The arms of a serving robot hang on a cross bar, which two clamps hold on top of a steel post. This part joins clamps and post. Datum: the post's axis; y runs backward.
- Post: square steel tube, 30 mm outside, 2 mm wall, ending under this part. It is closed at its foot apart from a small hole, and is washed and coated after joining.
- Clamps: two, at x = ±25, each 15 mm wide, from y = -17 to 67, on a flat seat. Each is held by M6 screws from above at y = -8 and 58.
- Two upright steel plates, 3 mm thick and 76 mm apart inside, run from y = -9 to 59 and are joined to this part's sides. They start 6 mm below its underside, and the bar passes through them; under its hole they are still 18 mm high.
- Load: 85 N m, which tips the bar forward, so the rear screws pull up.
- 200 a year.

This is a flat seat between steel parts, so it is a laser-cut plate of S235 that can be welded to post and uprights. Its 76 mm width fills the space between the uprights. It runs from y = -21 to 67: under the clamps' full length, and 6 mm past the post's front for the weld.

The 85 N m pulls the rear screws up with 85,000/66 = 1,290 N. They stand 43 mm behind the post's rear face. The post holds only 30 mm of the plate's width, so a plate 6 mm thick would by itself see 1,290 × 43/(30 × 6²/6) = 308 MPa, over the 235 MPa at which S235 yields. It needs the uprights: under the bar, the two take the same moment at 1,290 × 43/(2 × 3 × 18²/6) = 171 MPa, about three quarters of yield. They must therefore be welded to the plate from beside the post back to the rear screws.

Six millimetres also gives the four M6 threads one diameter of engagement, so no nuts are needed underneath. A 12 mm hole over the post vents and drains it during washing and coating. The corners have a 4 mm radius.

The part in CadQuery (millimetres):

```python
"""Saddle. The post's axis is at x = 0, y = 85 (MAST_Y) here, and the underside, which stands on the post, at z = 0."""

import cadquery as cq

SIDES = (1, -1)  # left, right
SHOULDER_Y = 110
MAST = 30
MAST_Y = 85
PLATE_T = 6
CHEEK_X = 38
CLAMP_X = 25
CLAMP_L = 84
CLAMP_SCREWS = 66
CLAMP_BOLTS = [(s * CLAMP_X, SHOULDER_Y - t * CLAMP_SCREWS / 2) for t in SIDES for s in SIDES]  # the front pair first
width = 2 * CHEEK_X
span = (MAST_Y - MAST / 2 - 6, SHOULDER_Y + CLAMP_L / 2)
holes = CLAMP_BOLTS
d = 6

plate = (
    cq.Workplane("XY")
    .center(0, sum(span) / 2)
    .rect(width, span[1] - span[0])
    .extrude(PLATE_T)
    .edges("|Z")
    .fillet(4)
)
plate = plate.cut(cq.Workplane("XY").pushPoints(holes).circle(d / 2).extrude(PLATE_T))
plate = plate.cut(cq.Workplane("XY").center(0, MAST_Y).circle(6).extrude(PLATE_T))  # vent and drain

result = plate
```
